The middle of each drive wheel shows a bolt and washer that should be covered against dirt and snagging. Please design the cover. There are four wheels to a robot and 50 robots a year: 200 pieces.

Datum: the wheel's outer face, on its axis. The wheel has a 40 mm bore there. The hub fills the bore up to 4 mm below the face. On the hub lies a washer 32 across and 3 thick, under an M8 button head 14 across, whose top stands 3.4 mm above the face. Five wheel bolts sit on a 78 mm circle with heads 10.5 across, and must stay reachable with the cover on. Shallow recesses round them begin 31.5 mm from the axis.

The cover turns with the wheel and carries no load beyond a brush against a door frame. It may stand out 10 mm at most. It comes off only when the hub bolt must be undone.

A round cover with a press fit is a lathe part, so it is turned from aluminium bar and powder coated. The spigot is masked and stays bare: a coat of 0.06 to 0.1 mm would add 0.12 to 0.2 mm to its diameter, more than the whole grip of the press fit.

A spigot of 40.08 mm presses into the 40 mm bore and needs no screws. It is 3.5 mm long in the 4 mm available, so the cap seats on the wheel's face and never on the hub. Inside, a 34 mm bore clears the 32 mm washer, and its floor lies 5 mm above the face, 1.6 over the bolt head. The spigot's wall is then 3 mm.

The rim gives a lever no hold, so the cap comes off from behind. With the five wheel bolts out, the wheel draws off its hub with the cap in it, which lays the hub bolt open. A drift through the wheel's bore then drives the cap out.

The rim is 62 mm across. It ends 0.5 mm short of the recesses, lies fully on the face, and stays 2.7 mm clear of the bolt heads. From 3 mm up, the edge slopes in to 50 mm at the top, 8 mm out, so a door frame slides off it.

The part in FreeCAD (millimetres):

```python
"""Hub cap. z runs outward along the wheel's axis; the wheel's outer face, the brief's datum, lies at z = 86."""

import FreeCAD as App
import Part
from FreeCAD import Vector

RIM_FACE = 86
CAP_GRIP = 0.08
HUB_PILOT = 40
HUB_END = 82


def turned(*profile):
    """Revolves a half section about z. A corner is (diameter, z), or (diameter, z, chamfer)."""
    corners, points = [Vector(c[0] / 2, 0, c[1]) for c in profile], []
    for k, corner in enumerate(corners):
        if len(profile[k]) > 2:
            points += [corner + (corners[n % len(corners)] - corner).normalize() * profile[k][2] for n in (k - 1, k + 1)]
        else:
            points.append(corner)
    half = Part.Face(Part.makePolygon(points + [points[0]]))
    return half.revolve(Vector(0, 0, 0), Vector(0, 0, 1), 360)


cap = turned((34, HUB_END + 0.5), (HUB_PILOT + CAP_GRIP, HUB_END + 0.5, 0.4), (HUB_PILOT + CAP_GRIP, RIM_FACE), (62, RIM_FACE), (62, RIM_FACE + 3), (50, RIM_FACE + 8), (0, RIM_FACE + 8), (0, RIM_FACE + 5), (34, RIM_FACE + 5))

result = cap
Part.show(result)
```
